Last housing of a robot arm: it joins the wrist to a force sensor. Datum: the end of the wrist's spigot, z toward the tool.

- Wrist: an 81.94 mm spigot from z = 0 backward, with eight radial M3 threads from 22.5° at z = −4.25 and a 3 mm key at 0°. A rubber band on an 88 mm cylinder there needs a shoulder.
- Sensor: 78.94 mm across, face at z = 32, six M4 screws on a 69 mm circle from 30°. Inside 56 mm across it flexes, as do three blades, 22 long, at radius 32, at 60°, 180° and 300°.
- Board: three M3 standoffs on the 69 mm circle from 0°. They also bring earth to this housing.
- Tool flange: a 40 mm stub, a 58 mm boss from z = 40 and a 63 mm disc from z = 44.8. It must never touch.
- Soft seal, 48 mm outside, under the boss, 2 mm high when fitted.
- M8 × 1 socket at 90°, z = 9.

Collision torque 128 N m. 5,000 a year.

All main faces are round and must run true, so the body is turned from 6061 tube, then milled, drilled and anodised. Anodising insulates, so the three M3 threads and the floor under their standoffs are masked and stay bare for the earth.

A 79 mm bore takes the sensor to its seat at z = 32 and leaves a 4.5 mm wall. The six M4 threads are 7.2 deep. In a collision each screw carries 128 / (6 × 0.0345) = 620 N.

The sensor must bend freely. The floor therefore steps back 1 mm inside 56 mm across, and three 22 mm pockets, 1 deep, free the blades. Round the flange's boss, and under its disc, 0.8 mm stays open. The seal lies on a ledge at z = 38, which leaves its 2 mm.

Behind, a collar 3 mm thick and 8.5 long slides over the spigot. The waist is 88 mm, so a 90 mm shoulder, 1 wide, keeps the band in place. The socket gets a flat spot face, 12 mm across, and 4 mm of M8 × 1 thread.

CAD program (CadQuery, mm):

```python
"""Tool body."""

import cadquery as cq

LEAD = 0.5  # lead-in chamfer
PITCH = {3: 0.5, 4: 0.7}
CLEAR = {3: 3.4}
SUNK_HEAD, SUNK_UNDER = 2.24, 0.1  # ISO 10642: head over thread; how far it lies under the collar's crest
PORT_STEP = 1
COLLAR_STEP = 2
SEAM = 1.5
KEY_D = 3
KEY_NOTCH = 3.1
POST_THREAD = 7

# the small module
radius = 46  # of the barrel
band = 10
collar = 3  # wall of the coupling's collar
coupling = (8, 3)  # radial screws: count, thread

port_r = radius - PORT_STEP
collar_r = radius - COLLAR_STEP
socket_r = collar_r - collar
collar_length = band - SEAM
screw_line = collar_length / 2

TOOL_D, TOOL_LIP_D, TOOL_LIP, TOOL_BODY = 88, 90, 5, 44
TOOL_SHOULDER = 1  # wide; as high as a port's, it keeps the band on its collar
TOOL_FLOOR = 32
TOOL_STUB_D = 40
TOOL_BOSS_D = 58
TOOL_BOSS = 40
FLEXURE_D = 79
FLEXURE_RING_D = 56
FLEXURE_CIRCLE = 69
BLADE_LENGTH = 22
BLADE_RELIEF_R = 28
TOOL_RELIEF = 1
FLEXURE_THREAD = 7.2
SOCKET_LEVEL = 9
SOCKET_THREAD = 8
SOCKET_SEAT = 43.5
SOCKET_SPOT = 12
TOOL_SEAL_FITTED = 2
TOOL_GAP = 0.8


def spaced(count, first=0):
    return [first + 360 * k / count for k in range(count)]


def drill(r, first, count, d, depth):
    """Holes on a circle, going up from the tool's floor."""
    return (
        cq.Workplane("XY", origin=(0, 0, TOOL_FLOOR))
        .polarArray(r, first, 360, count)
        .circle(d / 2)
        .extrude(depth)
    )


def tap(r, first, count, d, depth):
    """A blind thread; its tap drill goes three pitches further."""
    return drill(r, first, count, d, depth).union(
        drill(r, first, count, d - PITCH[d], depth + 3 * PITCH[d])
    )


def tool_waist():
    """The body's outside, from the band's shoulder to the lip."""
    r, lip = TOOL_D / 2, TOOL_BODY - TOOL_LIP
    return [(port_r, TOOL_SHOULDER), (r, TOOL_SHOULDER + port_r - r), (r, lip - 1), (TOOL_LIP_D / 2, lip)]


def tool_body_profile():
    lip, floor, gland = TOOL_LIP_D / 2, TOOL_FLOOR + TOOL_RELIEF, TOOL_BOSS - TOOL_SEAL_FITTED
    return [
        (socket_r + LEAD, -collar_length),
        (collar_r, -collar_length),
        (collar_r, 0),
        (port_r, 0),
        *tool_waist(),
        (lip, TOOL_BODY - 1.5),
        (lip - 1.5, TOOL_BODY),
        (TOOL_BOSS_D / 2 + TOOL_GAP, TOOL_BODY),
        (TOOL_BOSS_D / 2 + TOOL_GAP, gland),
        (TOOL_STUB_D / 2 + 1, gland),
        (TOOL_STUB_D / 2 + 1, floor),
        (FLEXURE_RING_D / 2, floor),
        (FLEXURE_RING_D / 2, TOOL_FLOOR),
        (FLEXURE_D / 2, TOOL_FLOOR),
        (FLEXURE_D / 2, 0),
        (socket_r, 0),
        (socket_r, LEAD - collar_length),
    ]


def coupling_screw_hole():
    """A countersunk hole through the collar, along +x."""
    d = coupling[1]
    top = collar_r + SUNK_UNDER
    bore_r = CLEAR[d] / 2
    head_r = SUNK_HEAD * d / 2 + 2 * SUNK_UNDER
    bottom = top - collar - 0.5
    return (
        cq.Workplane("XZ")
        .polyline([(bottom, 0), (bottom, bore_r), (top - head_r + bore_r, bore_r), (top, head_r), (top, 0)])
        .close()
        .revolve(360, (0, 0, 0), (1, 0, 0))
        .translate((0, 0, -screw_line))
    )


body = cq.Workplane("XZ").polyline(tool_body_profile()).close().revolve(360, (0, 0, 0), (0, 1, 0))

# flexure screws, posts and blade reliefs
body = (
    body.cut(tap(FLEXURE_CIRCLE / 2, 30, 6, 4, FLEXURE_THREAD))
    .cut(tap(FLEXURE_CIRCLE / 2, 0, 3, 3, POST_THREAD))
    .cut(drill(BLADE_RELIEF_R, 60, 3, BLADE_LENGTH, TOOL_RELIEF))
)

# socket and its spot face
socket = cq.Workplane("XZ", origin=(0, SOCKET_SEAT, SOCKET_LEVEL))
body = body.cut(socket.circle(SOCKET_SPOT / 2).extrude(-1))
body = body.cut(socket.circle(SOCKET_THREAD / 2).extrude(6))

# countersunk holes and key notch of the collar
screw_hole = coupling_screw_hole()
for angle in spaced(coupling[0], 180 / coupling[0]):
    body = body.cut(screw_hole.rotate((0, 0, 0), (0, 0, 1), angle))

notch_top = -(screw_line - KEY_D / 2 - LEAD)
notch = (
    cq.Workplane("XY", origin=(socket_r, 0, notch_top))
    .rect(2 * collar + 1, KEY_NOTCH)
    .extrude(-collar_length)
)
body = body.cut(notch)

result = body
```
